A wafer robot's forelink needs a fixed post at its tip, on which the hand turns. One robot per tool, so 25 posts a year.

Heights are from the upper face of the link's floor. The aluminium floor is 5 mm thick and has a 12 mm hole. The hand's bearing is 15 × 32 × 13 mm, a preloaded double-row type, and its lower face must sit at 2 mm. Its outer ring, which turns with the hand, begins at a diameter of 20.7 mm. Above the bearing the hand's hub leaves a free bore of 27 mm up to a height of 17 mm, where it closes in.

Allow 4 N m of bending at the floor, from the overhanging hand and the belt's pull. The air is filtered, and nothing may come loose over the wafers.

Three diameters on one axis make this a plain turned part, from 20 mm bar in 304, passivated.

The lower spigot is 12.03 mm and 5 mm long: it presses into the 12 mm hole with 0.03 mm of interference and fills the floor without standing out below. No screw is needed, so none can drop out.

A collar 2 mm high stops the press at the right depth and holds the bearing at its height. It is 19 mm across, so it bears on the inner ring and stays clear of the outer one at 20.7 mm.

The shank is 15.012 mm, a light press for the bearing's bore. It ends at 16 mm, 1 mm above the bearing and 1 mm below the place where the hub closes in. Both ends have 0.5 mm chamfers to start the presses.

Bending is worst in the spigot: 4000 N mm / (π × 12³ / 32) = 24 MPa.

CAD program (OpenSCAD, mm):

```openscad
// Wrist post.

$fn = 96;

PRESS = 0.03;           // interference of a pressed pin
BEARING_PRESS = 0.012;  // interference of a bearing's seat
FORE_LINK_H = 28;

z0 = 23 - FORE_LINK_H;
top = 16;
pin_r = (12 + PRESS) / 2;
collar_r = 19 / 2;
collar_h = 2;
seat_r = (15 + BEARING_PRESS) / 2;
lead = 0.5;  // chamfer of the two ends

rotate_extrude()
    polygon([
        [0, z0],
        [pin_r - lead, z0],
        [pin_r, z0 + lead],
        [pin_r, 0],
        [collar_r, 0],
        [collar_r, collar_h],
        [seat_r, collar_h],
        [seat_r, top - lead],
        [seat_r - lead, top],
        [0, top]
    ]);
```
